The still half of a reel's slip ring must be kept from turning with the drum. The bracket ties it to the stand. Datum: the top of the stand's side rail, in the drum's axis plane.

- Rail: slotted profile, 35 mm wide. Its slot runs parallel to the bracket's face and takes M8 slot nuts.
- Drum axis: 42.9 mm above the rail, square to it.
- Two rubber mounts, 15 mm across with M4 threads, end in a plane 10.5 mm outboard of the slot's middle. They lie level with the axis, 32 mm apart.
- Between them a cable outlet, about 10 mm thick, passes outward. With the drum it slides up to 2 mm either way along the axis.
- It must not stand out past the rail's outer side, 17.5 mm from the slot.
- Load: the slip ring's drag, and the push or pull of the rubber mounts as they take up that slide, about 140 N for the two.
- Spray of sea water. 12 a year.

The loads are small, so one bent sheet will do: stainless steel 304, 2 mm thick and 84 mm wide, laser cut and folded once with a 2 mm inside radius. The mounts load it most. With rubber of 3 MPa each gives 35 N/mm, so 2 mm of slide makes 140 N for the two. On a lever of 42 mm and a section of 84 × 2² / 6 = 56 mm³ that is 105 MPa at the bend, half of the steel's yield of about 210 MPa.

The foot lies on the rail and has two 9 mm holes, 60 mm apart, over the slot. That spacing keeps the bracket from twisting. An M8 button head, 14 mm across, ends 1.5 mm short of the bend.

The upright's inner face lies in the plane of the rubber mounts, and its outer face stays 5 mm inside the rail's edge. It rises 65 mm, 22 mm past the axis. Two 4.5 mm holes take the mounts' screws. The 16 mm hole between them leaves about 3 mm all round the cable outlet, for the drum's run-out. The drum's 2 mm of slide runs along the axis, and the mounts take it.

The part in CadQuery (millimetres):

```python
"""Slip ring bracket.

x runs outward from the middle of the stand, so the rail's slot lies at x = POST_X; y runs along the rail from the drum's axis, z up from the rail's top.
"""

import math
import cadquery as cq

BAR = 35
STAND_WIDTH = 430
STAND_DEPTH = 510
POST_X = (STAND_WIDTH - BAR) / 2
ROLLER_Z = -445
ROLLER_D = 76
DRUM_D = 500
DRUM_Y = STAND_DEPTH / 2
DRUM_Z = ROLLER_Z + math.sqrt(((DRUM_D + ROLLER_D) / 2) ** 2 - (DRUM_Y - BAR / 2) ** 2)
MID_RAIL_TOP = -325
SLIP_END = 208
SLIP_BOLT_Y = 30
SLIP_THICK = 2
SLIP_HALF = 42
SLIP_HOLE = 16
SLIP_PITCH = 32
CLEARANCE = {2.5: 2.9, 3: 3.4, 4: 4.5, 5: 5.5, 8: 9}

SLIP_AXIS = DRUM_Z - MID_RAIL_TOP
SLIP_BRACKET = [
    (SLIP_END, SLIP_AXIS + 22),
    (SLIP_END, SLIP_THICK),
    (POST_X - 14, SLIP_THICK),
    (POST_X - 14, 0),
    (SLIP_END + SLIP_THICK, 0),
    (SLIP_END + SLIP_THICK, SLIP_AXIS + 22),
]

bracket = (
    cq.Workplane("XZ")
    .polyline(SLIP_BRACKET)
    .close()
    .extrude(SLIP_HALF, both=True)
    # bent with an inside radius of one thickness
    .edges("|Y")
    .edges(cq.selectors.NearestToPointSelector((SLIP_END, 0, SLIP_THICK)))
    .fillet(SLIP_THICK)
    .edges("|Y")
    .edges(cq.selectors.NearestToPointSelector((SLIP_END + SLIP_THICK, 0, 0)))
    .fillet(2 * SLIP_THICK)
    # bolts to the rail
    .copyWorkplane(cq.Workplane("XY", origin=(POST_X, 0, 0)))
    .pushPoints([(0, -SLIP_BOLT_Y), (0, SLIP_BOLT_Y)])
    .circle(CLEARANCE[8] / 2)
    .cutBlind(SLIP_THICK)
    # slip ring and its screws
    .copyWorkplane(cq.Workplane("YZ", origin=(SLIP_END, 0, SLIP_AXIS)))
    .circle(SLIP_HOLE / 2)
    .pushPoints([(-SLIP_PITCH / 2, 0), (SLIP_PITCH / 2, 0)])
    .circle(CLEARANCE[4] / 2)
    .cutBlind(SLIP_THICK)
)

result = bracket
```
